In each of a robot vacuum's four small gearboxes, one double gear passes the motor's motion on to the next stage while turning freely on a fixed 2 mm steel pin. Taking z along that pin, an acetal motor pinion (12 teeth, module 0.6, profile shift +0.3) stands 17.4 mm away from z 0.75 to 4.65, and an acetal wheel (46 teeth, shift -0.3) stands 17.4 mm away on another side from z 0 to 2.4; thrust faces at z -0.2 and 4.9 limit the length, the upper one with a relief 4.6 mm across round the pin. It runs greased at up to 2,060 rpm and carries 0.034 N m at worst. With four in a robot, 200,000 are needed a year.

The centre distance settles the teeth: 17.4 mm at module 0.6 means 58 teeth in each pair, so I need a 46-tooth wheel for the motor pinion and a 12-tooth pinion for the next wheel. The shifts mirror the neighbours', -0.3 and +0.3; the plus on the small pinion also avoids undercut roots.

Both neighbours are acetal, so this gear is PA6, since unlike plastics wear less on each other. At 200,000 a year it is moulded in one piece.

The pinion sees 0.034 N m / 3.6 mm = 9.4 N. Over 2.4 mm of contact, with a form factor of 0.3, that is about 22 MPa. The wheel sees only 2.5 N, so 1.8 mm of face is enough. A 5.6 mm hub stands 0.25 mm above the wheel and bears with its rim outside the relief, where the gate can leave its mark. The bore is 2.14 mm, and the end play 0.25 mm.

The part in build123d (millimetres):

```python
"""First gear."""

import math
from build123d import *

DRAFT = 0.7
MODULE, PINION_TEETH, GEAR_TEETH, SHIFT, BACKLASH = 0.6, 12, 46, 0.3, 0.12
FACES = (6.8, 2.4, 1.8)
PLANES = (2, 9.1, 11.8)
GEAR_PIN = 2
GEAR_HUB = 5.6


def polar(r, degrees, centre=(0, 0)):
    return (centre[0] + r * math.cos(math.radians(degrees)), centre[1] + r * math.sin(math.radians(degrees)))


def upright(face):
    return face if face.normal_at().Z > 0 else -face


def curve(*steps):
    """A closed outline of lines; a step (via, to) is an arc."""
    here, edges = steps[0], []
    for step in (*steps[1:], steps[0]):
        if isinstance(step[0], tuple):
            edges.append(Edge.make_three_point_arc(here, *step))
            step = step[1]
        elif math.dist(here, step) > 1e-6:
            edges.append(Edge.make_line(here, step))
        here = step
    return upright(Face(Wire(edges)))


def prism(face, z0, z1, draft=DRAFT):
    """The sketch extruded from z0 to z1; it narrows on the way by the draft."""
    solid = Solid.extrude(face.moved(Location((0, 0, z0))), (0, 0, z1 - z0))
    if not draft:
        return solid
    walls = [f for f in solid.faces() if abs(f.normal_at().Z) < 0.5]
    return solid.draft(walls, Plane((0, 0, z0), z_dir=(0, 0, z1 - z0)), draft)


def slab(face, z0, z1):
    return prism(face, z0, z1, 0)


def pin(d, z0, z1, draft=0, at=(0, 0)):
    """A round boss or core, d across at z0."""
    base, length = Plane((*at, z0), z_dir=(0, 0, z1 - z0)), abs(z1 - z0)
    if not draft:
        return Solid.make_cylinder(d / 2, length, base)
    return Solid.make_cone(d / 2, d / 2 - length * math.tan(math.radians(draft)), length, base)


def gear_outline(teeth, shift):
    """Involute teeth of 20 degrees; the first stands on +x."""
    r, angle = MODULE * teeth / 2, math.radians(20)
    base, tip, root = r * math.cos(angle), r + MODULE * (1 + shift), r - MODULE * (1.25 - shift)
    thick, inv = MODULE * (math.pi / 2 + 2 * shift * math.tan(angle)) - BACKLASH / 2, lambda a: math.tan(a) - a
    half = lambda rho: math.degrees(thick / (2 * r) + inv(angle) - inv(math.acos(min(base / rho, 1))))
    start, steps = max(base, root), []
    for k in range(teeth):
        p = lambda rho, side: polar(rho, k * 360 / teeth + side * half(rho))
        steps += [p(root, -1), p(start, -1), (p(r, -1), p(tip, -1)), p(tip, 1), (p(r, 1), p(start, 1)), p(root, 1)]
    return curve(*steps)


stage = 1

step, width = PLANES[stage + 1] - PLANES[stage], FACES[stage + 1]
with BuildPart() as gear:
    add(slab(gear_outline(GEAR_TEETH, -SHIFT), step, step + width))
    add([slab(gear_outline(PINION_TEETH, SHIFT), -0.1, step), pin(GEAR_HUB, step + width, step + width + 0.25)])
    Hole(GEAR_PIN / 2 + 0.07)

result = gear.part
```
